Lower body half of a folding quadcopter, 100,000 a year, often dropped. Datum: ground at midships; x left, y aft, z up, mm. The upper half meets it at z 33. Four arms, z 25.2 to 33 with 5.2 bores that narrow upward by 1°, turn about (±46, -51) and (±48.5, 50.5). The left ones fold to 65.5° and -101° from +x and open by -101.5° and 143°; the right mirror them. Each ends in a 14.2 radius pod at 48, lifting 0.6 N. Under each hub hang a 44° stop lug, 2.1 deep, and opposite it a sprung ridge, 1.35 deep at radius 5.6 to 7.7, pressing 9 N. The battery, 28 wide, z 16.7 to 28.5, enters at the tail with two keels, 1.5 deep, below it at x ±5, and stops at y -21. A deck rests at z 28.8. Ahead of the battery lie its contact block, 10 wide and 6 long, centred on (-5.5, -24.3) from z 20.3 up, with shoulders that make its front 3 mm 12 wide up to z 24.7 and hold it against the battery's push and pull; a video board, 24 by 28, centred on (0, -46) at z 20; and an antenna, 3.5 across and 20 long, along y at (17, -47, 24). The camera head sits 6.4 behind (0, -81.3, 25.8), dipped 20°.

The four hinges set the plan: an ear at each corner, and between them a waist 48.2 mm wide. A folded rear pod comes in to x 25.1, so it clears the waist by about 1 mm.

I mould it in ABS with 1.15 mm walls, which is light and tough. Each hinge post is 5 mm across at the ear and tapers by 1°, which leaves 0.2 mm of play in the arm's bore. It rises to z 33.9, so it also aligns the upper half.

Round each post runs a ring-shaped track for the sprung ridge, with a notch at each end of the swing. The track is open where the lug travels, and ribs there stop it.

The battery's mouth needs the mould's only slide. It flares outward to guide the battery in, and its sill has a notch for each keel, so an inverted battery stops there. Screw wells and five belly vents are cored from below.

The model, in CadQuery:

```python
"""Lower shell."""

import math
import cadquery as cq

WALL, RIB = 1.15, 1.1
SPLIT = 33  # where the shells part
EAR_FACE, EAR_BOTTOM, BELLY = 25, 21, 13.5
BLEND, WALL_DRAFT = 0.9, 2  # softness between hull and ears; degrees
PLAN = [(0, -84.8, 3.8, -0.34, 0.36), (7, -84.2, 3.8, -0.24, 0.34), (13, -81.6, 3.8, 0, 0.27), (19, -75.8, 3.8, 0, 0.17), (24, -69.4, 3.8, 0, 0.11),
        (30, -64.4, 3.6, 0, 0.06), (37, -62, 3.4, 0, 0.02), (45, -61, 3.2, 0, 0), (51.3, -59.2, 3, 0, 0), (55.5, -53.5, 3, 0, 0), (55, -47, 3, 0, 0),
        (50.5, -42, 3, 0, 0), (44, -39.5, 3, 0, 0), (37.5, -37, 3, 0, 0), (32, -32.5, 3, 0, 0), (29, -26, 2.3, 0, 0), (26.6, -18, 1.5, 0, 0),
        (24.8, -9, 1.5, 0, 0), (24.1, 0, 1.5, 0, 0), (24.9, 9, 1.5, 0, 0), (27.8, 17.5, 2, 0, 0), (33.5, 25, 2.6, 0, 0), (41.5, 31.5, 3, 0, 0),
        (49, 37.5, 3, 0, 0), (55.3, 43.2, 3, 0, 0), (58.6, 50, 3, 0, 0), (56.6, 57, 3, 0, 0), (49.5, 60.4, 3, 0, 0), (41, 59.6, 3, 0, 0),
        (32, 58.2, 3.2, 0, 0), (25, 58.8, 3.4, 0, 0), (20, 62.2, 3.8, 0.05, 0), (15.3, 67.4, 4, 0.12, 0), (8.5, 70.4, 4, 0.1, 0), (0, 71, 4, 0.1, 0)]
WAIST = 24.1  # half width where the rear pods nest
HULL = [(-92, 36.5, 14, 19.5, 18), (-85, 41, 15, 18, 20), (-78, 44.6, 18, 16.4, 22), (-70, 47.8, 21.5, 15.2, 25), (-60, 50.3, 25, 14.2, 28),
        (-46, 51.5, 27.5, BELLY, 28), (-25, 50.5, 27, BELLY, 26), (0, 48.9, 26, BELLY, 25), (20, 47.3, 25, BELLY, 25), (36, 46.3, 24, BELLY, 25),
        (52, 45.5, 22.5, BELLY, 25), (64, 44.2, 20, BELLY, 25), (78, 40, 20, BELLY, 24)]
SHELL_SCREWS = [(s * 23.5, y) for y in (-31, 33) for s in (1, -1)]  # from below
SHELL_SEAT = 31.5
BELLY_VENTS = [(x, -46) for x in range(-8, 9, 4)]
CAMERA_AT, CAMERA_DIP = (0, -81.3, 25.8), 20
NOSE_DEPTH = 6.4
HOLDER = 8.5
NOSE_SCREW_X, NOSE_KEY_X, NOSE_KEY_Y = 7.1, 10.5, (0.6, 2.6)  # two keys drop into notches of the bulkhead and aim the camera
CAMERA = cq.Plane(CAMERA_AT, (1, 0, 0), (0, -math.cos(math.radians(CAMERA_DIP)), -math.sin(math.radians(CAMERA_DIP))))
FRONT_HINGE, REAR_HINGE = (46, -51, 65.5, -101.5), (48.5, 50.5, -101, 143)  # the swings centre the rotors on the mass
HINGES = [h if s > 0 else (-h[0], h[1], 180 - h[2], -h[3]) for h in (FRONT_HINGE, REAR_HINGE) for s in (1, -1)]
POST_D = 5
POST_DRAFT = 1
HINGE_WELL_D = 4.6
POST_TOP = SPLIT + 0.9  # each post is a pilot in the upper shell
TRACK_R = (6, 7.3)
LUG_ANGLE = 44
BUMP = 1.35
BUMP_FLANK = 50
NOTCH_PLAY, NOTCH_PAST = 0.1, (0.15, 0.9)  # how far the notch lies past the folded and the open stop
ARM_WIDTH = 18
ARM_BOTTOM = 25.2
PACK_WIDTH = 28
PACK_FRONT = -21
PACK_Z = (16.7, 27.4, 28.5)
RUNNER_X, RUNNER_H = 5, 1.5  # two runners pass notches in the sill: upside down, the battery stops at the mouth
BAY = PACK_WIDTH / 2 + 0.3
DECK_Z = (28.8, 29.9)
DECK_SCREWS, DECK_PINS = [(s * 16.8, y) for y in (-28, 50) for s in (1, -1)], [(15.9, -16), (-15.9, 15)]
PACK_BOARD = (25, 21, 0.8)
PACK_BOARD_Z = 19.5
PACK_PARTS_Z = PACK_BOARD_Z + PACK_BOARD[2]
CONTACT_X = -5.5
CONTACT = (10, 6, 4.4)
PIN_D = 1.4
PIN_POST_D = 2.6
VIDEO_Y = -46
VIDEO_Z = 20
VIDEO_SCREWS = [(9.5, VIDEO_Y - 11.5), (-9.5, VIDEO_Y + 11.5)]
ANTENNA_AT, ANTENNA = (17, -47, 24), (3.5, 20)
SMALL, MEDIUM, LARGE = (1.1, 1.6, 3, 3.1), (1.35, 1.9, 3.7, 3.8), (1.6, 2.2, POST_D, HINGE_WELL_D)
PILOT, CLEAR, BOSS, WELL = range(4)


def polar(r, angle, x=0.0, y=0.0):
    return x + r * math.cos(math.radians(angle)), y + r * math.sin(math.radians(angle))


def polygon_face(points):
    return cq.Face.makeFromWires(cq.Wire.makePolygon(points, close=True))


def pin(at, z0, z1, d, draft=0.6):
    """A round boss or hole, d across at z0, that narrows toward z1."""
    base, way, high = cq.Vector(at[0], at[1], z0), cq.Vector(0, 0, z1 - z0), abs(z1 - z0)
    if not draft:
        return cq.Solid.makeCylinder(d / 2, high, base, way)
    return cq.Solid.makeCone(d / 2, d / 2 - high * math.tan(math.radians(draft)), high, base, way)


def prism(corners, z0, z1, draft=0.6):
    """A rib, pad or pocket of that outline at z0, that narrows toward z1."""
    turn = sum(a[0] * b[1] - a[1] * b[0] for a, b in zip(corners, corners[1:] + corners[:1]))
    ring = [cq.Vector(p[0], p[1], 0) for p in (corners if turn > 0 else corners[::-1])]
    lean, top = abs(z1 - z0) * math.tan(math.radians(draft)), []
    for a, b, c in zip(ring[-1:] + ring, ring, ring[1:] + ring[:1]):
        u, v = (cq.Vector(0, 0, 1).cross(w).normalized() for w in (b - a, c - b))
        top.append(b + (u + v) * (lean / (1 + u.dot(v))) + cq.Vector(0, 0, z1))
    ring = [p + cq.Vector(0, 0, z0) for p in ring]
    sides = [[ring[k - 1], ring[k], top[k], top[k - 1]] for k in range(len(ring))]
    return cq.Solid.makeSolid(cq.Shell.makeShell([polygon_face(f) for f in (ring, top, *sides)]))


def slab(x0, x1, y0, y1, z0, z1, draft=0.6):
    return prism([(x0, y0), (x1, y0), (x1, y1), (x0, y1)], z0, z1, draft)


def bar(section, x0, x1):
    """That outline in y and z, drawn along x."""
    return cq.Solid.extrudeLinear(polygon_face([cq.Vector(x0, y, z) for y, z in section]), cq.Vector(x1 - x0, 0, 0))


def pilot_pin(at, z, high):
    """A locating pin with a pointed end."""
    return pin(at, z, z + high - 0.3, PIN_D, 0).fuse(pin(at, z + high - 0.3, z + high, PIN_D, 40))


def both(*shapes):
    return [*shapes, *(s.mirror("YZ") for s in shapes)]


def smooth(rows, at):
    """The row at that place, on a curve through the rows that never overshoots them."""
    last = len(rows) - 2
    k = min(max(sum(r[0] <= at for r in rows) - 1, 0), last)
    rates = [[(v - u) / (rows[i + 1][0] - rows[i][0]) for u, v in zip(rows[i], rows[i + 1])] for i in (max(k - 1, 0), k, min(k + 1, last))]
    h = rows[k + 1][0] - rows[k][0]
    t, out = (at - rows[k][0]) / h, []
    for a, b, before, here, after in zip(rows[k], rows[k + 1], *rates):
        p, q = (2 * u * v / (u + v) if u * v > 0 else 0 for u, v in ((before, here), (here, after)))
        out.append((1 + 2 * t) * (1 - t) ** 2 * a + t * (1 - t) ** 2 * h * p + t * t * (3 - 2 * t) * b + t * t * (t - 1) * h * q)
    return out[1:]


def blend(a, b, soft):
    """The greater of the two, with a rounded change from one to the other."""
    return max(a, b) + soft * math.log1p(math.exp(-abs(a - b) / soft))


def height(x, y):
    _, _, belly, broad = smooth(HULL, y)
    return -blend(-belly - (EAR_BOTTOM - BELLY) * (abs(x) / broad) ** 3, -EAR_BOTTOM, BLEND)


def on_crown(inset, x, y):
    slopes = [(height(x + dx, y + dy) - height(x - dx, y - dy)) / 0.2 for dx, dy in ((0.1, 0), (0, 0.1))]
    return cq.Vector(x, y, height(x, y) + inset * math.hypot(1, *slopes))


def wall_rib(inset, place, inward, edge, lean):
    """Points from the parting along the wall, round the edge until just through the crown, and on out of the body."""
    up = cq.Vector(0, 0, -1) + inward * (lean + math.tan(math.radians(WALL_DRAFT)))
    foot = corner = place + inward * (inset * up.Length)
    for _ in range(8):
        corner = foot + up * abs(on_crown(inset, corner.x, corner.y).z - SPLIT)
    size = max(edge - 0.6 * inset, 0.6)
    start, end = corner - up.normalized() * size, corner + inward * size
    end = on_crown(inset, end.x, end.y) - cq.Vector(0, 0, 0.06 + size / 25)
    corner = corner - up * (size / 16)
    bend = [start * (1 - t) ** 2 + corner * (2 * t * (1 - t)) + end * (t * t) for t in (k / 4 for k in range(5))]
    return [foot, start], bend, [end, cq.Vector(end.x, end.y, SPLIT - 25)]


def loft_face(rings):
    return cq.Workplane(obj=cq.Solid.makeLoft(rings)).faces("not %PLANE").val()


def below_crown(inset):
    """All that lies under the belly, or under the floor so far inside it."""
    across, bottom, sections = [2.5 * k for k in range(-25, 26)], SPLIT - 40, []
    for y in range(-90, 79, 4):
        points = [on_crown(inset, x, y) for x in across]
        corners = [points[-1], cq.Vector(across[-1], y, bottom), cq.Vector(across[0], y, bottom), points[0]]
        lines = [cq.Edge.makeLine(a, b) for a, b in zip(corners, corners[1:])]
        sections.append(cq.Wire.assembleEdges([cq.Edge.makeSpline(points, parameters=across), *lines]))
    return cq.Solid.makeLoft(sections)


def skin(inset=0.0):
    """The lower half of the body as a solid, or the room so far inside it."""
    steps = [0.0]
    for a, b in zip(PLAN, PLAN[1:]):
        steps.append(steps[-1] + math.dist(a[:2], b[:2]))
    outline = cq.Edge.makeSpline([cq.Vector(p[0], p[1], SPLIT) for p in PLAN], [cq.Vector(1, 0, 0), cq.Vector(-1, 0, 0)], parameters=steps, scale=False)
    rows, ribs, count = [(s, *p[2:]) for s, p in zip(steps, PLAN)], [], 84
    for k in range(count + 1):
        edge, _, lower = smooth(rows, steps[-1] * k / count)
        inward = cq.Vector(0, 0, 1).cross(outline.tangentAt(k / count))
        ribs.append(wall_rib(inset, outline.positionAt(k / count), inward, min(edge + 0.5, 2.9), lower))

    def ring(half):
        loop = [*half[::-1], *(cq.Vector(-p.x, p.y, p.z) for p in half[1:-1])]
        return cq.Wire.assembleEdges([cq.Edge.makeSpline(loop, periodic=True, parameters=[float(k) for k in range(2 * count + 1)])])

    zones = [[ring(half) for half in zip(*zone)] for zone in zip(*ribs)]
    ends = [cq.Face.makeFromWires(w) for w in (zones[0][0], zones[-1][-1])]
    walls = cq.Solid.makeSolid(cq.Shell.makeShell([ends[0], *(loft_face(rings) for rings in zones), ends[1]]))
    return walls.cut(below_crown(inset)).clean().Solids()[0]


def hollow(room):
    """The half shell between the skin and that room, closed by a flat rim at the parting."""
    outer, inner = cq.Workplane(obj=skin()), cq.Workplane(obj=room)
    rim = outer.faces(">Z").val().cut(*inner.faces(">Z").vals())
    faces = [*outer.faces("not >Z").vals(), *inner.faces("not >Z").vals(), *rim.Faces()]
    return cq.Solid.makeSolid(cq.Shell.makeShell(faces))


def nose_room():
    return slab(-40, 40, -30, 40, -NOSE_DEPTH, 20, 0).moved(cq.Location(CAMERA))


def pocket_lines():
    """The inner edge of the left front and the left rear arm's pocket: it clears the root, then follows the folded arm."""
    lines, clear = [], ARM_WIDTH / 2 + 0.9
    for (x, y, heading, _), out in ((FRONT_HINGE, -1), (REAR_HINGE, 1)):
        side = polar(clear, heading - 90 * out, x, y)
        knee = (x - clear, side[1] + (x - clear - side[0]) * math.tan(math.radians(heading)))
        lines.append([(x - clear, y + 18 * out), knee, polar(24 + 5 * out, heading, *side)])
    return lines


def arm_pockets():
    return both(*(prism([*line, (70, line[2][1]), (70, line[0][1])], EAR_FACE, SPLIT + 4, -1) for line in pocket_lines()))


def tail_window():
    """The bay's mouth: it flares outward, ramps up onto the floor rails, and has a notch for each runner."""
    def funnel(x, rows):
        return cq.Solid.makeLoft([cq.Wire.makePolygon([cq.Vector(x + half, y, low), cq.Vector(x + half, y, high), cq.Vector(x - half, y, high), cq.Vector(x - half, y, low)], close=True)
                                  for y, half, low, high in rows], True)

    sill, lintel, keel = PACK_Z[0], DECK_Z[0], PACK_Z[0] - RUNNER_H - 0.5
    mouth = funnel(0, [(y, BAY + wider, sill - lower, lintel + higher) for y, wider, lower, higher in ((62, -0.05, 0, -0.08), (66.5, 0, 0.2, -0.04), (70, 0.6, 0.7, 0), (72, 0.7, 0.8, 0.7), (90, 1, 1.1, 1))])
    return mouth.fuse(*(funnel(s * RUNNER_X, [(62, 1, keel, sill + 1), (90, 2.4, keel - 0.3, sill + 1)]) for s in (1, -1)))


def bump(play=0.0, x0=TRACK_R[0] - 0.4, x1=TRACK_R[1] + 0.4):
    """The detent's ridge under the arm's tongue; with play, its notch in the track."""
    run = BUMP / math.tan(math.radians(BUMP_FLANK))
    section = [(0.25 + play, -BUMP - play), (0.25 + play + run, -play), (0.25 + play + run, 0.5)]
    return bar([(y, ARM_BOTTOM + z) for y, z in section + [(-y, z) for y, z in section[::-1]]], x0, x1)


def lower_room():
    """The inside of the lower shell, less its posts, tracks, ribs and pockets."""
    floor, waist = BELLY - 1, WAIST - WALL
    tracks, stops = [], []
    for x, y, folded, swing in HINGES:
        reach = (abs(swing) + LUG_ANGLE) / 2 + 2  # the track is open where the lug travels
        gap = prism([(x, y), *(polar(12, folded + swing / 2 + 180 + k * reach / 2, x, y) for k in range(-2, 3))], floor - 1, EAR_FACE + 1, 0)
        tracks.append(pin((x, y), EAR_FACE, floor, 2 * TRACK_R[1], -1).cut(pin((x, y), EAR_FACE, floor, 2 * TRACK_R[0], 1)).cut(gap))
        tracks.append(pin((x, y), EAR_FACE, floor, POST_D + 0.2, -1.5))
        for heading, way in ((folded, -swing / abs(swing)), (folded + swing, swing / abs(swing))):
            stop = slab(1.6, TRACK_R[1] + 0.2, way * 0.02, way * 2.2, EAR_FACE - 0.2, floor, 0)
            stops.append(stop.moved(cq.Location((x, y, 0), (0, 0, 1), heading + 180 + way * LUG_ANGLE / 2)))
    pockets = [prism([(x + 0.3, y) for x, y in line] + [(x - WALL - 0.25, y) for x, y in line[::-1]], SPLIT, floor, -0.6) for line in pocket_lines()]
    scallops = [bar([(a, SPLIT), (a + 3, PACK_Z[0] + 5), (b - 3, PACK_Z[0] + 5), (b, SPLIT)], BAY - 1, BAY + 3) for a, b in ((-14, 5), (17, 47))]
    bay = [slab(BAY + 0.15, BAY + 0.15 + RIB, PACK_FRONT, 75, DECK_Z[0], floor, -0.5).cut(*scallops), slab(7.5, 7.5 + RIB, PACK_FRONT + 2, 75, PACK_Z[0] - 0.05, floor, -0.6)]
    posts = [pin(p, DECK_Z[0], floor, MEDIUM[BOSS], -0.6).cut(pin(p, DECK_Z[0], DECK_Z[0] - 5.6, MEDIUM[PILOT], 0)) for p in DECK_SCREWS]
    posts += [pin(p, VIDEO_Z, floor, SMALL[BOSS], -0.6).cut(pin(p, VIDEO_Z, VIDEO_Z - 3.7, SMALL[PILOT], 0)) for p in VIDEO_SCREWS]
    posts += [pin(p, SPLIT, floor, MEDIUM[WELL] + 2.1, -0.6) for p in SHELL_SCREWS]
    posts += [pin(p, DECK_Z[0], floor, PIN_POST_D, -0.5).fuse(pilot_pin(p, DECK_Z[0], 1.6)) for p in DECK_PINS]
    key = slab(waist - 2, waist - 0.2, -RIB / 2, RIB / 2, SPLIT, floor, -0.5)
    key = key.fuse(slab(waist - 1, waist + 4, -RIB / 2 - 0.1, RIB / 2 + 0.1, SPLIT, floor, -0.5))
    half, back, seat = CONTACT[0] / 2, PACK_FRONT - 0.3 - CONTACT[1], PACK_PARTS_Z - 0.3  # the contact block hangs in this nest, which takes the battery's push and pull
    nest = slab(CONTACT_X - half - 2.4, CONTACT_X + half + 2.4, back - 1.4, PACK_FRONT - 0.3, PACK_PARTS_Z + CONTACT[2], floor, -0.5)
    nest = nest.cut(slab(CONTACT_X - half - 1.15, CONTACT_X + half + 1.15, back - 0.15, back + 3.15, seat, SPLIT, -0.5))
    nest = nest.cut(slab(CONTACT_X - half - 0.15, CONTACT_X + half + 0.15, back + 1, PACK_FRONT + 1, seat, SPLIT, -0.5))
    nest = nest.cut(slab(CONTACT_X - half + 0.5, CONTACT_X + half - 0.5, back + 0.3, PACK_FRONT - 1.55, seat, floor - 1, 0.5))
    x, y, z = ANTENNA_AT
    antenna = cq.Solid.makeCylinder(ANTENNA[0] / 2 + 0.03, 30, cq.Vector(x, y - 15, z), cq.Vector(0, 1, 0))
    cradles = [slab(x - 2.6, x + 2.6, y + dy - 0.6, y + dy + 0.6, z - 0.6, floor, -0.6).cut(antenna) for dy in (-6, 6)]
    bulkhead = slab(-25, 25, -18, 2.6, -NOSE_DEPTH - WALL, -NOSE_DEPTH + 0.5, 0).moved(cq.Location(CAMERA))  # carries the nose
    for x, half, low in ((0, HOLDER / 2 + 0.4, HOLDER / 2 + 1), (NOSE_SCREW_X, SMALL[CLEAR] / 2, 1.2), (-NOSE_SCREW_X, SMALL[CLEAR] / 2, 1.2)):
        bulkhead = bulkhead.cut(slab(x - half, x + half, -80, -68, CAMERA.toWorldCoords((0, -low, -NOSE_DEPTH)).z, SPLIT, -0.6))
    for s in (1, -1):
        notch = slab(s * NOSE_KEY_X - 0.7, s * NOSE_KEY_X + 0.7, NOSE_KEY_Y[0] - 0.05, 5, -NOSE_DEPTH - 3, 0, 0)
        bulkhead = bulkhead.cut(notch.moved(cq.Location(CAMERA)))
    room = skin(WALL)
    for features in (tracks, stops, both(*pockets, *bay, key), posts, [nest, *cradles, bulkhead]):
        room = room.cut(*features).clean()
    return room


def lower_openings():
    """Screw wells and vents, all formed from below."""
    wells = [pin(p, SHELL_SEAT, BELLY - 2, MEDIUM[WELL], -0.6).fuse(pin(p, SHELL_SEAT, SPLIT, MEDIUM[CLEAR], 0)) for p in SHELL_SCREWS]
    wells += [pin(h[:2], EAR_FACE - 0.2, EAR_BOTTOM - 2, POST_D - 2.3, -1) for h in HINGES]
    return wells + [slab(x - 0.8, x + 0.8, y - 7, y + 7, BELLY - 1, BELLY + 3, 1) for x, y in BELLY_VENTS]


def lower_uprights():
    """The hinge posts, and the keys that locate the upper shell."""
    waist = WAIST - WALL
    keys = both(slab(waist - 2, waist - 0.2, -RIB / 2, RIB / 2, SPLIT, SPLIT + 1.4, 2))
    post = (
        cq.Workplane(obj=pin((0, 0), EAR_FACE, POST_TOP, POST_D, POST_DRAFT))
        .edges(">Z").chamfer(0.3)
        .cut(cq.Workplane(obj=pin((0, 0), POST_TOP, SPLIT - 7, LARGE[PILOT], 0)))
        .val()
    )
    return keys + [post.moved(cq.Location((h[0], h[1], 0))) for h in HINGES]


def detent_notches():
    notch = bump(NOTCH_PLAY, TRACK_R[0] - 0.6, TRACK_R[1] + 0.6)
    return [notch.moved(cq.Location((x, y, 0), (0, 0, 1), heading) * cq.Location((0, math.copysign(past, way), 0))) for x, y, folded, swing in HINGES
            for heading, past, way in zip((folded, folded + swing), NOTCH_PAST, (-swing, swing))]


result = (
    cq.Workplane(obj=hollow(lower_room()))
    .cut(cq.Workplane().newObject(arm_pockets()))
    .union(cq.Workplane().newObject(lower_uprights()))
    .cut(cq.Workplane().newObject(detent_notches()))
    .cut(cq.Workplane().newObject([nose_room(), tail_window(), *lower_openings()]))
)
```
